Design the sleeve that centres and grips a 6 mm h6 tool shank in an ER20 chuck, closes onto shanks down to 5 mm and springs open again. Measured from the plane where the nut's lip pulls it out, the chuck socket is 20 mm across at 6.4 mm behind and tapers 8° a side towards the rear; the nut's seat is 21 mm across at the plane and narrows forwards at 30° a side; the lip needs clear space 2.8 mm wide behind the plane, down to 17.4 mm diameter; and the ends lie 4.8 mm ahead and 26.7 mm behind. The nut thrusts with 7 kN in normal use and 16 kN at most, amid coolant and chips, and 20,000 sleeves a year are needed from a shop whose grinder takes at most 0.5 mm off a face.

The sleeve must lose 1 mm of diameter at both ends and recover, so it is one zigzag spring of hardened spring steel, turned from bar and sawn before hardening, since the grinder takes only 0.5 mm.

Six slots from each end alternate. Each narrows by π × 1 / 6 = 0.52 mm at its open end, so 0.8 mm leaves 0.28 mm.

A 40 mm saw gives the webs their curved slopes: 4.0 mm long at the bore at the rear, 5.1 mm at the front. A second, shallow plunge leaves the front webs a blunt top 1.5 mm long, because an undersize shank puts that edge in tension. 

The slot floors meet the open end faces at 6.8 mm across. The 7.2 mm bore chamfers, cut last, open slots that stayed bridged through hardening and grinding. The bore has no relief and grips over 30.3 mm. The groove's front wall is square for the nut's pull.

The model, in FreeCAD:

```python
"""Collet. The axis is z, with the rear face at 0 and the nose up; the plane where the nut's lip pulls is at z = 26.7."""

import math

import FreeCAD as App
import Part
from FreeCAD import Vector

LENGTH = 31.5
CONE_D = 21  # where each cone, carried on, meets its wall of the groove
TAPER_ANGLE = 8
GAUGE_D = 20
GAUGE_BACK = 6.4  # behind the groove's front wall
LAND_D = 20.9
REAR_FILLET = 0.5
NOSE_ANGLE = 30
HEAD_LENGTH = 4.8
GROOVE_D = 17.4
GROOVE_WIDTH = 2.8
BACK_CHAMFER = 0.3
CREST_FILLET = 0.2
BORE_D = 6
BORE_CHAMFER = 0.6
SLOTS_PER_END = 6
SLOT_WIDTH = 0.8
RIM_LENGTH = 0.5  # from the rear face to where a front slot runs out
WEB_D = 14  # over the webs on the front face
WEB_TOP = 1.5  # length of those webs' blunt top, which an undersize shank puts in tension
OPEN_D = 6.8  # a slot's floor leaves its open end here, within the bore's chamfer
SAW_D = 40


def slope(angle):
    return math.tan(math.radians(angle))


def saw_centre(rear, front):
    """The saw's axis as (radius, z), from the two ends of the slot's floor."""
    (r1, z1), (r2, z2) = rear, front
    chord = math.hypot(r2 - r1, z2 - z1)
    offset = math.sqrt((SAW_D / 2) ** 2 - (chord / 2) ** 2) / chord
    return (r1 + r2) / 2 + (z2 - z1) * offset, (z1 + z2) / 2 - (r2 - r1) * offset


HEAD_Z = LENGTH - HEAD_LENGTH
GROOVE_Z = HEAD_Z - GROOVE_WIDTH
REAR_R = GAUGE_D / 2 - (HEAD_Z - GAUGE_BACK) * slope(TAPER_ANGLE)
LAND_Z = (LAND_D / 2 - REAR_R) / slope(TAPER_ANGLE)
CREST_Z = HEAD_Z + BACK_CHAMFER
CREST_R = CONE_D / 2 - BACK_CHAMFER * slope(NOSE_ANGLE)
BACK_R = CREST_R - BACK_CHAMFER * slope(NOSE_ANGLE)
FACE_R = CONE_D / 2 - HEAD_LENGTH * slope(NOSE_ANGLE)
SLOT_PITCH = 180 / SLOTS_PER_END
FRONT_SAW = saw_centre((REAR_R + RIM_LENGTH * slope(TAPER_ANGLE), RIM_LENGTH), (OPEN_D / 2, LENGTH))
REAR_SAW = saw_centre((OPEN_D / 2, 0), (WEB_D / 2, LENGTH - WEB_TOP))
NOSE_SAW = ((WEB_D + SAW_D) / 2, LENGTH)  # a shallow second plunge carries a rear slot on over its web


def fillet_points(before, corner, after, radius):
    """Start, middle and end of the arc that rounds a corner of the profile."""
    u = (before - corner).normalize()
    v = (after - corner).normalize()
    half = u.getAngle(v) / 2
    setback = radius / math.tan(half)
    middle = corner + (u + v).normalize() * (radius / math.sin(half) - radius)
    return corner + u * setback, middle, corner + v * setback


def outline():
    """The half section in the XZ plane, with the groove and the bore."""
    rear_mouth = Vector(BORE_D / 2 + BORE_CHAMFER, 0, 0)
    land = Vector(LAND_D / 2, 0, LAND_Z)
    back = Vector(BACK_R, 0, HEAD_Z)
    face = Vector(FACE_R, 0, LENGTH)
    rear = fillet_points(rear_mouth, Vector(REAR_R, 0, 0), land, REAR_FILLET)
    crest = fillet_points(back, Vector(CREST_R, 0, CREST_Z), face, CREST_FILLET)

    # Taper, land and extraction groove
    outside = Part.makePolygon([
        rear[2],
        land,
        Vector(LAND_D / 2, 0, GROOVE_Z),
        Vector(GROOVE_D / 2, 0, GROOVE_Z),
        Vector(GROOVE_D / 2, 0, HEAD_Z),
        back,
        crest[0],
    ])

    # Nose, then the through bore with a chamfer at each mouth
    inside = Part.makePolygon([
        crest[2],
        face,
        Vector(BORE_D / 2 + BORE_CHAMFER, 0, LENGTH),
        Vector(BORE_D / 2, 0, LENGTH - BORE_CHAMFER),
        Vector(BORE_D / 2, 0, BORE_CHAMFER),
        rear_mouth,
        rear[0],
    ])

    return Part.Wire(
        [Part.Arc(*rear).toShape()] + outside.Edges + [Part.Arc(*crest).toShape()] + inside.Edges
    )


collet = Part.Face(outline()).revolve(Vector(0, 0, 0), Vector(0, 0, 1), 360)

# Front and rear slots in turn make the twelve beams one zigzag spring
# The rear slots cut through the rear rim instead of stopping at it, so that both ends close
for k, saws in enumerate([[FRONT_SAW], [REAR_SAW, NOSE_SAW]] * SLOTS_PER_END):
    for r, z in saws:
        saw = Part.makeCylinder(SAW_D / 2, SLOT_WIDTH, Vector(r, -SLOT_WIDTH / 2, z), Vector(0, 1, 0))
        saw.rotate(Vector(0, 0, 0), Vector(0, 0, 1), k * SLOT_PITCH)
        collet = collet.cut(saw)

result = collet.removeSplitter()
Part.show(result)
```
